A handwheel turns a 72-tooth bronze gear of module 1 through this shaft. The gear is right-hand with a 36 mm pitch radius, and the shaft's axis lies 46 mm from its centre. Measured along the shaft from there, a plain iron bearing of 16 mm bore runs from 23 to 101 mm. A 4 mm thrust washer follows, turned by a 2 mm pin at 102.5 mm, then two M16 × 1.5 nuts up to 121 mm. The handwheel's 10 mm bore, with a 3 mm key, sits from 122 to 146 mm and is held by an M8 nut. The gear end has room for 23 mm diameter and 17 mm beyond the centre. Gear load is 280 N along the shaft. The gear must not drive it back. 1,500 a year.

The centres leave 10 mm for the worm's pitch radius. One start at 20 mm pitch diameter gives a 2.9° lead angle, which locks itself. The worm is 28 mm long and 22 mm across its crests.

A 22 mm collar behind the worm takes thrust one way; washer and nuts take it the other way. The 15.96 mm journal ends at 104.5 mm, inside the washer, so the nut presses on the washer and not on the journal. A round neck between worm and collar lets the thread tool run out. The relief at the collar is the weakest section near the worm, at 13 mm, and sees about 25 MPa.

The steel is turned and the worm cut before nitriding. Nitriding needs no quench, so the flanks keep their form without thread grinding. The journal is ground, and the threads are left soft.

The part in build123d (millimetres):

```python
"""Worm shaft. Single start, right hand; a crest lies on +X at z = 0."""

from math import pi, radians, tan
from build123d import *

EDGE = 0.5
PLAY = 0.04
POINT = tan(radians(20)) / 2  # a 140 degree drill's point, per mm of diameter
THREAD_RELIEF = 2.5
MODULE = 1
PRESSURE = 20
WORM_D, WORM_L, WORM_NECK_D = 20, 28, 17
LEAD = pi * MODULE
WORM_OD, WORM_ROOT = WORM_D + 2 * MODULE, WORM_D - 2.5 * MODULE
SLEEVE_START = 23
SLEEVE_END = 101
SHAFT_D, SHAFT_THREAD, SEAT_START, WHEEL_SEAT_D = 16, (16, 1.5), 122, 10
THRUST_T = 4
THRUST_PIN_D = 2
THRUST_PIN_DEPTH = 4
THRUST_PIN_AT = 102.5
SEAT_END, SHAFT_END, KEY_W, KEY_L, KEY_AT, KEY_DEPTHS = 146, 159, 3, 16, 133, (1.8, 1.4)  # DIN 6885


def turned(*corners):
    """A body of revolution about Z from (diameter, z) corners; a third number chamfers the corner."""
    with BuildPart() as body:
        with BuildSketch(Plane.XZ) as section:
            Polygon(*[(c[0] / 2, c[1]) for c in corners], align=None)
            for d, z, size in (c for c in corners if len(c) == 3):
                chamfer(section.vertices().sort_by_distance((d / 2, z))[0], size)
        revolve(axis=Axis.Z)
    return body.part


def drilled(d, depth):
    """A blind hole with its drill point, from z = 0 down."""
    return turned((0, 0), (d, 0), (d, -depth), (0, -depth - POINT * d))


WORM_GAP = LEAD / 2 - 2.5 * MODULE * tan(radians(PRESSURE))
JOURNAL_END = SLEEVE_END + THRUST_T - EDGE
ROUND_RELIEFS = ((WORM_NECK_D, WORM_L / 2 + 2.5, 2.5), (SHAFT_D - 3, SLEEVE_START + 1.5, 1.5))  # root diameter, z, radius


def shaft_blank(stock=0):
    """The worm shaft before its round reliefs and its worm are cut, with grinding stock on the journal."""
    d, seat, thread = SHAFT_D - PLAY + 2 * stock, WHEEL_SEAT_D - PLAY / 2, SHAFT_THREAD[0]
    return turned(
        (0, -WORM_L / 2), (WORM_OD, -WORM_L / 2, 2), (WORM_OD, SLEEVE_START), (d, SLEEVE_START), (d, JOURNAL_END, EDGE + stock),
        (thread - 2.5, JOURNAL_END), (thread - 2.5, JOURNAL_END + THREAD_RELIEF), (thread, JOURNAL_END + THREAD_RELIEF), (thread, SEAT_START, 1),
        (seat, SEAT_START), (seat, SEAT_END - EDGE, EDGE), (6, SEAT_END - EDGE), (6, SEAT_END + 1.5), (8, SEAT_END + 1.5), (8, SHAFT_END, 0.8), (0, SHAFT_END))


def radial(r, angle, z):
    """A place on a rim, with its Z pointing outward."""
    return Rot(0, 0, angle) * Pos(r, 0, z) * Rot(0, 90, 0)


mouth = WORM_GAP + 2 * 2.5 * MODULE * tan(radians(PRESSURE))
gap = [(r, 0, side * w / 2) for r, w, side in ((WORM_ROOT / 2, WORM_GAP, -1), (WORM_ROOT / 2 + 2.5, mouth, -1), (WORM_ROOT / 2 + 2.5, mouth, 1), (WORM_ROOT / 2, WORM_GAP, 1))]
groove = Solid.sweep(Face(Wire.make_polygon(gap)), Wire([Edge.make_helix(LEAD, LEAD, WORM_D / 2)]), is_frenet=True)
with BuildPart() as shaft:
    add(shaft_blank())
    for root, z, r in ROUND_RELIEFS:
        with Locations((0, 0, z)):
            Torus(root / 2 + r, r, mode=Mode.SUBTRACT)
    for turn in range(-6, 5):
        add(Pos(0, 0, (turn + 0.5) * LEAD) * groove, mode=Mode.SUBTRACT)
    with BuildSketch(Plane.YZ.offset(WHEEL_SEAT_D / 2 - KEY_DEPTHS[0])), Locations((0, KEY_AT)):
        SlotOverall(KEY_L, KEY_W, rotation=90)
    extrude(amount=KEY_W, mode=Mode.SUBTRACT)
    with Locations(radial(SHAFT_D / 2, 0, THRUST_PIN_AT)):
        add(drilled(THRUST_PIN_D, THRUST_PIN_DEPTH), mode=Mode.SUBTRACT)

result = shaft.part
```
